The flat 450 × 570 mm roof of an outdoor equipment box must keep rain out of the electrics. Positions are from the roof's centre, x along 450 mm.

- The roof rests on four corner posts and on 20 mm wide rails, whose outer edges lie at x ±221 and y ±281. It stands 2 mm above them on round spacers.
- The rails end at x ±162 and y ±222. From there to the posts only the posts' lips, 4 mm wide, carry on along the same outer edges.
- Spacers, 12 mm: x ±205, y ±265. Spacers, 6 mm: x ±50 and ±140 at y ±269; y ±70 and ±200 at x ±209.
- Wall panels stand outside the rails, between the posts, and reach almost to the roof. They must stay free.
- An inner partition's own seal touches the roof at y ±232 to ±238, out to x 217.
- The roof is thin sheet and may lift slightly between screws.
- -15 to +50 °C; 30 a year.

The gap is 2 mm at the spacers and a little more between them, so the seal must be soft and start thicker. Closed-cell EPDM sponge, 3 mm as cut, is squeezed by a third at the screws. It still presses where the sheet lifts, and it does not soak up rain.

It is one closed frame, laser-cut in one piece, so no butt joint can leak. Along the rails it is 20 mm wide, their full width. Its outline steps back to the rails between the posts, which keeps it out of the way of the walls, and spreads over the posts at the corners.

Holes of 12 and 6 mm fit round the spacers, which take the screws' force. Notches 12 mm wide at y ±235 let the partition's seal reach the roof. They leave a strip 4 mm wide, which lies on the posts' lips and keeps the frame closed. They are cut on both sides, so the frame fits either way round. The upper rails are screwed to the roof first and hold it there during assembly.

The model, in FreeCAD:

```python
"""Roof gasket. Lies on rails and posts, and is notched for the seal of the bulkhead."""

import FreeCAD as App
import Part
from FreeCAD import Vector

GASKET_FREE, GASKET_T = 3, 2  # soft closed-cell EPDM sponge (ASTM D1056 2A1), as cut and as squeezed
GASKET_SPACER = {3: (3.2, 6), 4: (4.3, 6), 8: (8.4, 12)}  # bore and outside; one stands in the sponge at each screw, and takes its force
BOX_X = 450
BOX_Y = 570
BOX_R = 25
SKIN = 2
PANEL_SEAT = SKIN + GASKET_T  # rails and lips lie this far inside the walls
CORNER_W = 39
LIP_T = 4
CORNER_PORT = 20
RAIL_W = 20
RAIL_SCREW_IN = 12
END_DECK_SCREWS, SIDE_DECK_SCREWS = (-140, -50, 50, 140), (-200, -70, 70, 200)
BULKHEAD_W = 470


def corners(x, y):
    return [(x, y), (-x, y), (-x, -y), (x, -y)]


def circles(points, d):
    """Cylinders for round holes through the sheet."""
    return [Part.makeCylinder(d / 2, GASKET_FREE, Vector(x, y, 0)) for x, y in points]


def rounded_plate(width, height, r, center=(0, 0)):
    """Plate as thick as the sheet, with rounded corners."""
    corner = Vector(center[0] - width / 2, center[1] - height / 2, 0)
    plate = Part.makeBox(width, height, GASKET_FREE, corner)
    return plate.makeFillet(r, [e for e in plate.Edges if e.BoundBox.ZLength > GASKET_FREE / 2])


def window(x0, x1, y0, y1, r):
    return rounded_plate(x1 - x0, y1 - y0, r, ((x0 + x1) / 2, (y0 + y1) / 2))


CORNER_PORTS = corners(BOX_X / 2 - CORNER_PORT, BOX_Y / 2 - CORNER_PORT)
RAIL_SCREWS = ([(x, s * (BOX_Y / 2 - PANEL_SEAT - RAIL_SCREW_IN)) for s in (1, -1) for x in END_DECK_SCREWS]
               + [(s * (BOX_X / 2 - PANEL_SEAT - RAIL_SCREW_IN), y) for s in (1, -1) for y in SIDE_DECK_SCREWS])

x, y = (size / 2 - PANEL_SEAT - RAIL_W for size in (BOX_X, BOX_Y))
piece = rounded_plate(BOX_X, BOX_Y, BOX_R)
cuts = [window(-x, x, 10 - y, y - 10, 2),
        window(10 - x, x - 10, -y, y, 2)]
for s in (1, -1):
    cuts.append(window(LIP_T - RAIL_W - x, x + RAIL_W - LIP_T, s * BULKHEAD_W / 2 - 6, s * BULKHEAD_W / 2 + 6, 1))
for s in (1, -1):  # the walls stand in front of it
    cuts.append(rounded_plate(BOX_X - 2 * CORNER_W + 2, 2 * PANEL_SEAT, 1, (0, s * BOX_Y / 2)))
    cuts.append(rounded_plate(2 * PANEL_SEAT, BOX_Y - 2 * CORNER_W + 2, 1, (s * BOX_X / 2, 0)))
cuts += circles(CORNER_PORTS, GASKET_SPACER[8][1])
cuts += circles(RAIL_SCREWS, GASKET_SPACER[4][1])
for tool in cuts:
    piece = piece.cut(tool)

result = piece.removeSplitter()
Part.show(result)
```
